- Body of a plug-on feed module, 125 A and 690 V, 20,000 a year. Datum: centre of the back face; y away from the cables, z to the front.
- Place 45 mm wide; a cover meets it at z = 58.
- Board: bars at y = 0, ±60. Slots 2.7 × 14, 13 deep, at x = ±2.25, ±6.75, ±11.25, ±15.75; polarity slots at y = 18.6.
- Live blades, 3 × 12, project 10 at x = ±11.25 on each bar and need shielding.
- Three copper bars, 41 × 15, lie at z = 10.5 over the busbars, with 2.9 mm screws at x = ±16.3, 3.5 beyond each bar's line. Each screw pulls 205 N.
- Latch slide on the inner face: spine 8 × 2.4. Hooks 2 thick at x = ±11.25, y = −30.4 and 27.8, need 10.5 length. Its spring, 4.5 across, lies from y = 36 to 52.
- Insulating insert: nine barbs, catch faces at z = 6, reaching x = ±20.8.
- Cables of 13 mm at x = 0, ±14.3, z = 25.

The box must insulate, resist flame and hold many small features in place, so it is injection moulded in PA6-GF30 V0, with 0.5 degrees of draft on most walls but none on its flat long sides. It is 44.7 mm wide to clear its neighbours.

Twelve guard ribs, 11.6 mm high, stand in the slots beside the blades and reach 1.6 mm past them. Eight of them carry nubs as well as stiffeners and span 2.3 mm, which leaves 0.2 mm a side. Off the board the ribs do not keep fingers out: a 12 mm finger sinks 1.0 mm between their ends, and the blades lie only 0.6 mm behind. From the board's side it sinks 2.0 mm, and touches the blades' tips too. The feed must therefore be switched off before the module is pulled off, and stay off until it is plugged on.

No sound cure lies within the brief. Ribs of 13.6 mm, the most that the slots take with 0.2 mm at each end, would end 0.8 mm past the blades, still less than the finger sinks. A plastic frame round each blade, in the blade's own slot, would have two posts of only 0.6 × 2.3 mm. A finger's push of 10 N sideways on its end, 12.6 mm up, would load them with 119 MPa, and moist PA6-GF30 V0 breaks at about 100 MPa. The lead engineer has to choose: keep the rule and have it marked on the cover, or allow blades 10 mm wide, which leave room for posts of 1.6 mm at 45 MPa but lose a sixth of their contact width. Two tapered pegs find the polarity slots, so the module cannot go on reversed.

Inside, seats and screw bosses rise to z = 10.5. The bosses have 2.3 mm pilot holes, so the screws cut their own thread. Short ribs guide the slide's spine with 0.2 mm a side, and its hooks pass slots of 2.4 × 10.5 mm.

The ledges for the insert's barbs lie at z = 6.2. Each sits over a window in the back, through which a mould pin forms it. Cable entries are 13.2 × 15.2 mm and need a slide in the mould. The ten ports in the long sides need one more on each side, which also frees these undrafted faces.

The model, in CadQuery:

```python
"""Housing. The links are the copper bars, which carry the cable clamps; the carrier is the insulating insert."""

import math
import cadquery as cq

WIDTH = 44.7
LENGTH = 160
CORNER = 2
DRAFT = 0.5
LEAN = math.tan(math.radians(DRAFT))
SIDES = (-1, 1)
PLAY = 0.2
RIB, ROOT_R = 1.2, 0.3
BAR_PITCH, SLOT_PITCH = 60, 4.5
BAR_SLOT = 2.7
ROWS = (-BAR_PITCH, 0, BAR_PITCH)
BLADE_X = 2.5 * SLOT_PITCH
BLADE_WINDOW = (4.2, 14)
GUARD_T, GUARD_L, GUARD_H = 1.3, 13.2, 11.6
STIFFENER_W, STIFFENER_H, NUB_OUT, NUB_H = 1, 10.8, 0.35, 4
GUARD_X = SLOT_PITCH + BAR_SLOT / 2 - PLAY - NUB_OUT - GUARD_T / 2  # rib, nub and stiffeners stand centred in the next slot
STIFFENER_OUT = BAR_SLOT - 2 * PLAY - NUB_OUT - GUARD_T
PEG_Y, PEG_T, PEG_L, PEG_H = 18.6, 2, 4, 5
HOOK_YS, HOOK_SLOT = (-30.4, 27.8), (2.4, 10.5)
PLATE, RIM_WALL = 1.5, 1
BAND, SET_IN = 14, 0.5
RIM = 58  # depth of the seam with the cover, a creepage path beyond the live clamps
ROOM_X, ROOM_Y = WIDTH / 2 - RIM_WALL, LENGTH / 2 - 2
GROOVE_FIRST, GROOVE_PITCH, GROOVE_SHIFT, GROOVES, GROOVE, MARK = 9, 3, 0.4, 15, (42.4, 1.7), 0.2
PAD_X, PAD_YS, PAD_D = 20.2, (-71.3, -41.7, 42.7, 71.3), 3.2
GATE_Y, GATE_D = -26.6, 2.6
LABEL = (5.6, 9)
WINDOW_X, WINDOW_YS, WINDOW = 20.25, (-75.3, -36.3, -11.6, 5.5, 28.7, 45.8, 75.3), (2.3, 3.2)
VENT_X, VENT_Y, VENT = 7.2, 75.7, (3, 2.2)
POCKET_X, POCKET, POCKET_DEPTH = 19, (4.2, 6.6), 9
KEYED_YS, PLAIN_YS, KEYWAY_X, KEYWAY = (-49.3, -23.2, 17.1), (-63.7, 57), 16, (2.8, 4.8)
PORT_Z, PORT = 7.5, (6.2, 2.2)
DOVETAIL_MOUTH, DOVETAIL_FOOT, DOVETAIL_L, DOVETAIL_DEPTH = 6.2, 8.8, 5.6, 13.4
NOTCH_W, NOTCH_END, NOTCH_SAG, NOTCH_DEPTH, TAIL_SHOWN = 6.2, -69.8, 1, 5.8, 2.7
NOTCH_HOLE_Y, NOTCH_HOLE = -77.9, (3.4, 2)
LEDGE_Z, LEDGE_X, LEDGE_W, RAMP = 6.2, 20.1, 3, 3  # catches for the carrier
LEDGES = [(1, WINDOW_YS[k]) for k in (0, 2, 4, 5, 6)] + [(-1, WINDOW_YS[k]) for k in (0, 1, 2, 6)]  # wherever no link or clamp lies
ENTRY, ENTRY_Z = (13.2, 15.2), 25.1  # cable entries
FIX_X = 16.3
FIX_Y = 3.5
FIX_D = 2.9
PILOT_D = 2.3
SEAT_T = 1.4
SLIDE_Z = PLATE
SLIDE_T = 2.4
SPINE_W = 8
SLIDE_STOP = -71
SLIDE_END = 36
GUIDE_YS, GUIDE_L = (-45, -15, 15), 10
SPRING_D = 4.5
SPRING_FITTED = 16
NEST_H = SLIDE_Z + SPRING_D + PLAY
LANE, TERMINAL_YS = 14.3, (-37.3, -2.5, 30.5)
POLES = list(zip(ROWS, (LANE, 0, -LANE), TERMINAL_YS))  # bar's y, terminal's x and y
LINK_Z = POCKET_DEPTH + PLATE
CROSS_W = 15
TUB_Y = 77.4


def level(z):
    return cq.Workplane("XY", origin=(0, 0, z))


def pairs(x, ys):
    return [(s * x, y) for s in SIDES for y in ys]


def rounded(width, length, radius):
    return cq.Sketch().rect(width, length).vertices().fillet(radius)


def housing_room():
    """The room, drawn from the rim up and then turned over."""
    return (
        level(0)
        .placeSketch(rounded(2 * ROOM_X, 2 * ROOM_Y, CORNER - RIM_WALL))
        .extrude(RIM - PLATE, taper=DRAFT)
        .faces(">Z").edges().fillet(ROOT_R)
        .rotate((0, 0, 0), (0, 1, 0), 180)
        .translate((0, 0, RIM))
    )


def housing_body():
    """Flat sides; the ends are drafted both ways from the band at the back."""
    end = LENGTH / 2
    tiers = [
        cq.Workplane("YZ", origin=(-WIDTH / 2, 0, 0))
        .polyline([(-y0, z0), (y0, z0), (y1, z1), (-y1, z1)]).close()
        .extrude(WIDTH)
        .edges(">>Z[1]").fillet(CORNER)
        for z0, z1, y0, y1 in ((0, BAND, end - BAND * LEAN, end), (BAND, RIM, end - SET_IN, end - SET_IN - (RIM - BAND) * LEAN))
    ]
    return tiers[0].union(tiers[1])


def recesses(z, grow=0):
    """The side pockets and the two dovetails from depth z up, their outlines grown all round."""
    pockets = (
        cq.Sketch()
        .push(pairs(POCKET_X, KEYED_YS + PLAIN_YS)).rect(POCKET[0] + 2 * grow, POCKET[1] + 2 * grow)
        .push(pairs(KEYWAY_X, KEYED_YS)).rect(KEYWAY[0] + 2 * grow, KEYWAY[1] + 2 * grow)
        .reset().clean()
    )
    foot = DOVETAIL_L + PLAY
    flare = (DOVETAIL_FOOT - DOVETAIL_MOUTH) / 2 / foot
    mouth_x = DOVETAIL_MOUTH / 2 + grow * math.hypot(1, flare)
    foot_x = mouth_x + flare * (foot + grow)
    dovetails = (
        cq.Sketch()
        .push(pairs(BLADE_X, [-LENGTH / 2 - PLAY]))
        .polygon([(-mouth_x, 0), (mouth_x, 0), (foot_x, foot + grow), (-foot_x, foot + grow), (-mouth_x, 0)])
        .reset().vertices(">Y").fillet(0.5 + grow).reset()
    )
    return (
        level(z).placeSketch(pockets).extrude(POCKET_DEPTH, taper=DRAFT)
        .union(level(z).placeSketch(dovetails).extrude(DOVETAIL_DEPTH, taper=DRAFT))
    )


def notch_plan(z, end, width=NOTCH_W):
    """The round-ended notch in which a screwdriver reaches the slide."""
    return (
        level(z)
        .moveTo(width / 2, end - NOTCH_SAG)
        .threePointArc((0, end), (-width / 2, end - NOTCH_SAG))
        .lineTo(-width / 2, -LENGTH / 2 - PLAY)
        .lineTo(width / 2, -LENGTH / 2 - PLAY)
        .close()
    )


def side_ports():
    return (
        cq.Workplane("YZ", origin=(POCKET_X + POCKET[0] / 2 - PLAY, 0, 0))
        .pushPoints([(y, PORT_Z) for y in KEYED_YS + PLAIN_YS])
        .slot2D(*PORT)
        .extrude(2 * PLATE)
    )


def cable_entries(reach=2 * PLATE):
    return (
        cq.Workplane("XZ", origin=(0, -TUB_Y, 0))
        .pushPoints([(x, ENTRY_Z) for _, x, _ in POLES])
        .slot2D(ENTRY[1], ENTRY[0], 90)
        .extrude(reach)
    )


def guard_rib():
    """One guard rib; its three stiffeners face the blade at +x."""
    stiffeners = (
        level(0)
        .pushPoints([(-STIFFENER_OUT, y * (GUARD_L - STIFFENER_W) / 2) for y in (-1, 0, 1)])
        .rect(GUARD_T, STIFFENER_W)
        .extrude(STIFFENER_H, taper=DRAFT)
    )
    ramp = (
        cq.Workplane("XZ", origin=(0, GUARD_L, 0))
        .polyline([(GUARD_T / 2 - 0.1, -STIFFENER_H), (2 * GUARD_T, -STIFFENER_H), (2 * GUARD_T, 2.5 - STIFFENER_H)]).close()
        .extrude(2 * GUARD_L)
    )
    return (
        level(0)
        .rect(GUARD_T, GUARD_L)
        .extrude(GUARD_H, taper=DRAFT)
        .faces(">Z").edges().chamfer(0.35)
        .union(stiffeners)
        .rotate((0, 0, 0), (0, 1, 0), 180)
        .cut(ramp)
    )


housing = housing_body().faces("<Z").edges().chamfer(0.3).cut(housing_room())

# walls round the pockets, the dovetails and the notch
within = level(RIM / 2).box(2 * ROOM_X + 1, 2 * ROOM_Y + 1, RIM)
housing = housing.union(recesses(PLATE, RIB).intersect(within))
block_l = ROOM_Y + SLIDE_STOP + 1
housing = housing.union(
    level(PLATE)
    .moveTo(0, SLIDE_STOP - block_l / 2)
    .rect(NOTCH_W + 2 * RIB, block_l)
    .extrude(NOTCH_DEPTH, taper=DRAFT)
)
housing = housing.cut(
    notch_plan(NOTCH_DEPTH, NOTCH_END, NOTCH_W - PLAY).extrude(PLATE)
    .cut(notch_plan(NOTCH_DEPTH, NOTCH_END - TAIL_SHOWN, NOTCH_W - PLAY).extrude(PLATE))
)

# seats and screw bosses for the links
bosses = pairs(FIX_X, [row + FIX_Y for row in ROWS])
boss_h = LINK_Z - PLATE
housing = (
    housing
    .union(level(PLATE).pushPoints(pairs(FIX_X, ROWS)).rect(SEAT_T, CROSS_W + 1).extrude(boss_h, taper=DRAFT))
    .union(level(PLATE).pushPoints(bosses).circle(FIX_D + boss_h * LEAN).extrude(boss_h, taper=DRAFT))
    .cut(level(PLATE).pushPoints(bosses).circle(PILOT_D / 2).extrude(boss_h))
)

# guides of the slide and nest of its spring
housing = housing.union(
    level(PLATE)
    .pushPoints(pairs((SPINE_W + RIB) / 2 + PLAY, GUIDE_YS))
    .rect(RIB, GUIDE_L)
    .extrude(SLIDE_T)
)
nest_in = SPRING_D / 2 + PLAY
nest_out = nest_in + RIB
nest_y0, nest_y1 = SLIDE_END - 1, SLIDE_END + SPRING_FITTED
housing = housing.union(
    level(PLATE)
    .polyline([
        (nest_out, nest_y0), (nest_out, nest_y1 + RIB), (-nest_out, nest_y1 + RIB), (-nest_out, nest_y0),
        (-nest_in, nest_y0), (-nest_in, nest_y1), (nest_in, nest_y1), (nest_in, nest_y0),
    ]).close()
    .extrude(NEST_H - PLATE, taper=DRAFT)
)

# ledges under which the carrier snaps
for s, y in LEDGES:
    housing = housing.union(
        cq.Workplane("XZ", origin=(0, y + LEDGE_W / 2, 0))
        .polyline([(s * ROOM_X, LEDGE_Z), (s * ROOM_X, LEDGE_Z + RAMP + 1), (s * LEDGE_X, LEDGE_Z + 1), (s * LEDGE_X, LEDGE_Z)]).close()
        .extrude(LEDGE_W)
    )

# grooves, label field, gate dimple and ejector pads of the back
grooves = (
    level(0)
    .pushPoints([(0, GROOVE_SHIFT + s * (GROOVE_FIRST + k * GROOVE_PITCH)) for s in SIDES for k in range(GROOVES)])
    .slot2D(*GROOVE)
    .extrude(MARK)
    .cut(level(0).pushPoints(pairs(BLADE_X, [PEG_Y])).rect(PEG_T + 1, PEG_L + 1).extrude(MARK))
    .cut(level(0).pushPoints(pairs(PAD_X, PAD_YS)).circle(PAD_D / 2).extrude(MARK))
)
housing = (
    housing
    .cut(grooves)
    .cut(level(0).placeSketch(rounded(*LABEL, 1)).extrude(MARK))
    .cut(cq.Workplane("XY", origin=(0, GATE_Y, 0)).cylinder(4 * MARK, GATE_D / 2))
    .union(level(-MARK).pushPoints(pairs(PAD_X, PAD_YS)).circle(PAD_D / 2).extrude(MARK))
)

# openings
ports = side_ports()
housing = (
    housing
    .cut(recesses(0))
    .cut(notch_plan(0, NOTCH_END).extrude(NOTCH_DEPTH, taper=DRAFT))
    .cut(level(0).pushPoints(pairs(WINDOW_X, WINDOW_YS)).rect(*WINDOW).extrude(LEDGE_Z, taper=DRAFT))
    .cut(level(NOTCH_DEPTH).moveTo(0, NOTCH_HOLE_Y).rect(*NOTCH_HOLE).extrude(DOVETAIL_DEPTH - NOTCH_DEPTH, taper=DRAFT))
    .cut(ports)
    .cut(ports.mirror("YZ"))
    .cut(cable_entries())
)
for size, spots in ((BLADE_WINDOW, pairs(BLADE_X, ROWS)), (HOOK_SLOT, pairs(BLADE_X, HOOK_YS)), (VENT, pairs(VENT_X, [VENT_Y]))):
    housing = housing.cut(level(0).pushPoints(spots).rect(*size).extrude(PLATE))

# guard ribs, their ramped outer nubs, and the polarity pegs
rib = guard_rib()
for x, y in pairs(BLADE_X, ROWS):
    for s in SIDES:
        housing = housing.union(rib.rotate((0, 0, 0), (0, 0, 1), 90 + 90 * s).translate((x + s * GUARD_X, y, 0)))
for side, rows in ((-1, ROWS), (1, [0])):
    face = BLADE_X + side * (GUARD_X + GUARD_T / 2)
    for y in rows:
        nub = (
            cq.Workplane("XZ", origin=(0, y + STIFFENER_W / 2, 0))
            .polyline([(face + side * x, z) for x, z in ((-0.1, 0), (NUB_OUT, 0), (NUB_OUT, 1.2 - NUB_H), (-0.1, -NUB_H))]).close()
            .extrude(STIFFENER_W)
        )
        housing = housing.union(nub).union(nub.mirror("YZ"))
foot = rounded(PEG_T, PEG_L, 0.4)
tip = rounded(PEG_T - 0.6, PEG_L / 2, 0.4)
peg = level(-PEG_H).placeSketch(tip, foot.moved(cq.Location(cq.Vector(0, 0, PEG_H)))).loft(ruled=True)
for x, y in pairs(BLADE_X, [PEG_Y]):
    housing = housing.union(peg.translate((x, y, 0)))

result = housing
```
